Under each front shoulder plate of a building-kit robot a short axle points down. The part wanted here hangs from it and gives the child a place to add two more pieces.

Requirements, measured down from the axle's shoulder:

- The axle is a cross, 4.75 mm over the tips with 1.85 mm arms, and ends at 7.85 mm.
- The added pieces start at about 8 mm. They are 7.8 mm thick, at 8 mm pitch, with 4.9 mm holes and counterbores of 6.2 by 0.8 mm. Both should be held by friction, and the second should latch.
- A child pushes them on with up to 20 N and pulls them off again.
- Nothing is fitted there in the robot itself, so no standing load.
- Indoor use.
- Two a robot, 100,000 a year.

The part is an axle socket above and a two-piece friction pin below, in one moulding. The pin's prongs must bend inward at every fitting and come back, so I choose acetal. A split mould forms the outside, and a core from each end forms socket and bore.

The upper part is 7.4 mm across and 7.8 mm long, with two flanges round a 6.7 mm waist and a small slot through it. Its socket grips the axle over its whole depth.

The pin's shank is 4.8 mm and slides in the 4.9 mm holes. Four ribs in each piece's length stand at 4.98 mm and give the friction. Beads 5.3 mm across latch in the second piece's far counterbore. Their 45 degree backs let them out again at a pull.

A 1.3 mm slit, 6.4 mm long, frees the prongs at the tip. A second slit lets the shank give under the first piece's ribs.

The model, in FreeCAD:

```python
"""Bush pin. Its origin is the middle of the socket's floor, 7.9 mm below the axle's shoulder; z points up, and the pin hangs below z = 0."""

import FreeCAD as App
import Part
from FreeCAD import Vector
from math import cos, radians, sin, tan

PITCH = 8
WIDE = 7.4
THICK = 7.8
HOLE = 4.9
RECESS_DEEP = 0.8
AXLE = 4.75
AXLE_ARM = 1.85
GRIP = 0.08  # interference of the pins' ribs in their holes; a brick kit's moulds hold pins, axles and holes to 0.02
SOCKET_GRIP = 0.04  # interference of a straight axle hole on two opposite tips of the axle; it grips over its whole depth
AXLE_PLAY = 0.08  # over the arms' flanks and the other two tips, so that the hole can spring oval
END_PLAY = 0.15  # pins and axles end this far short of the grid
LEAD_IN = 0.4
DRAFT = 0.7
SHANK = 4.8  # slides in the pin hole
PIN_BORE = 3.1
COLLAR = 5.9
LIP = 5.3  # over the two beads, which fade into the shank toward the slit
LIP_BACK = 45  # slope of a bead's back, which cams the prongs in at a pull
LIP_LAND = 0.1
PIN_TIP = (4.5, 4.76)  # every pin's end face, over shank and beads: it starts in the tightest hole
SLIT = 1.3
SLIT_DEEP = 6.4
PIN_RIB = 1.6  # diameter of the four friction ribs, which stand GRIP over the hole
BUSH_WAIST = 6.7
BUSH_FLANGE = 1.3
BUSH_SLOT = (3, 1)
Z = Vector(0, 0, 1)
SLOPE = tan(radians(DRAFT))


def turned(points):
    """A solid of revolution about z from (radius, z) points."""
    corners = [Vector(0, r, z) for r, z in points]
    return Part.Face(Part.makePolygon(corners + corners[:1])).revolve(Vector(0, 0, 0), Z, 360)


def slot(z0, z1, wide):
    """A slot through the part along y; its ends are rounded about z0 and z1."""
    r, y = wide / 2, -PITCH
    wire = Part.Wire([
        Part.LineSegment(Vector(r, y, z0), Vector(r, y, z1)).toShape(),
        Part.Arc(Vector(r, y, z1), Vector(0, y, z1 + r), Vector(-r, y, z1)).toShape(),
        Part.LineSegment(Vector(-r, y, z1), Vector(-r, y, z0)).toShape(),
        Part.Arc(Vector(-r, y, z0), Vector(0, y, z0 - r), Vector(r, y, z0)).toShape(),
    ])
    return Part.Face(wire).extrude(Vector(0, 2 * PITCH, 0))


def cross_bore(z, high, grip):
    """An axle hole: its two ends along x grip, and its flanks carry the torque."""
    half = (AXLE_ARM + AXLE_PLAY) / 2
    base = Vector(0, 0, z)
    ends = Part.makeCylinder((AXLE - grip) / 2, high, base).common(
        Part.makeBox(2 * PITCH, 2 * half, high, Vector(-PITCH, -half, z)))
    others = Part.makeCylinder((AXLE + AXLE_PLAY) / 2, high, base).common(
        Part.makeBox(2 * half, 2 * PITCH, high, Vector(-half, -PITCH, z)))
    return ends.fuse(others).removeSplitter()


def socket(deep=THICK):
    """A blind axle hole: its mouth lies at z = 0, and it runs down."""
    bore = cross_bore(-deep, deep + 0.1, SOCKET_GRIP)
    mouth = turned([(0, 0.1), (AXLE_ARM / 2 + 0.9, 0.1), (AXLE_ARM / 2, -0.8), (0, -0.8)])
    return bore.fuse(mouth).removeSplitter()


def pin_bore(units, d=PIN_BORE):
    end = units * PITCH - END_PLAY
    return turned([(0, 0), (d / 2 - end * SLOPE / units, 0), (d / 2, end), (0, end)])


def prong(units):
    """One end of a friction pin along +z: half a collar, a ribbed shank, and two prongs with a bead each.
    A bead is the shank's own circle set outward, so that all of it passes the hole once its prong has given way.
    A long end has a second slit under the ribs of its first piece."""
    r, rise, collar = SHANK / 2, (LIP - SHANK) / 2, COLLAR / 2
    end, foot, back = units * PITCH - END_PLAY, units * PITCH - RECESS_DEEP - 0.2, 1 / tan(radians(LIP_BACK))
    crest, rib = foot + rise * back, PIN_RIB / 2
    shank_tip, bead_tip = (d / 2 for d in PIN_TIP)

    body = turned([(0, 0), (collar, 0), (collar, RECESS_DEEP), (r, RECESS_DEEP), (r, end - LEAD_IN), (shank_tip, end), (0, end)])

    bead = turned([(0, foot - 0.1 * back), (r - rise - 0.1, foot - 0.1 * back), (r, crest), (r, crest + LIP_LAND), (bead_tip - rise, end), (0, end)])
    body = body.fuse([bead.translated(Vector(x, 0, 0)) for x in (rise, -rise)]).removeSplitter()

    ridge = turned([(0, -2.4), (rib - 0.2, -2.4), (rib, -1.6), (rib, 1.6), (rib - 0.2, 2.4), (0, 2.4)])
    out = (HOLE + GRIP) / 2 - rib
    ribs = []
    for middle in [(n + 0.5) * PITCH for n in range(units)]:
        for angle in (45, 135, 225, 315):
            ribs.append(ridge.translated(Vector(out * cos(radians(angle)), out * sin(radians(angle)), middle)))
    body = body.fuse(ribs).removeSplitter()

    body = body.cut(pin_bore(units))
    body = body.cut(slot(end - SLIT_DEEP + SLIT / 2, end + 1, SLIT))
    if units > 1:
        body = body.cut(slot(RECESS_DEEP + SLIT / 2 + 0.1, PITCH - SLIT / 2, SLIT))
    return body.removeSplitter()


def spool(z0, z1):
    """A bush's outside: two flanges and a slotted waist."""
    rim, waist, middle, (long, wide) = WIDE / 2, BUSH_WAIST / 2, (z0 + z1) / 2, BUSH_SLOT
    body = turned([(0, z0), (rim, z0), (rim, z0 + BUSH_FLANGE), (waist, z0 + BUSH_FLANGE + 0.5), (waist, z1 - BUSH_FLANGE - 0.5), (rim, z1 - BUSH_FLANGE), (rim, z1), (0, z1)])
    return body.cut(slot(middle - (long - wide) / 2, middle + (long - wide) / 2, wide))


part = prong(2).rotated(Vector(0, 0, 0), Vector(0, 1, 0), 180)
part = part.fuse(spool(0, THICK)).removeSplitter()
part = part.cut(socket().translated(Vector(0, 0, THICK)))

result = part.removeSplitter()
Part.show(result)
```
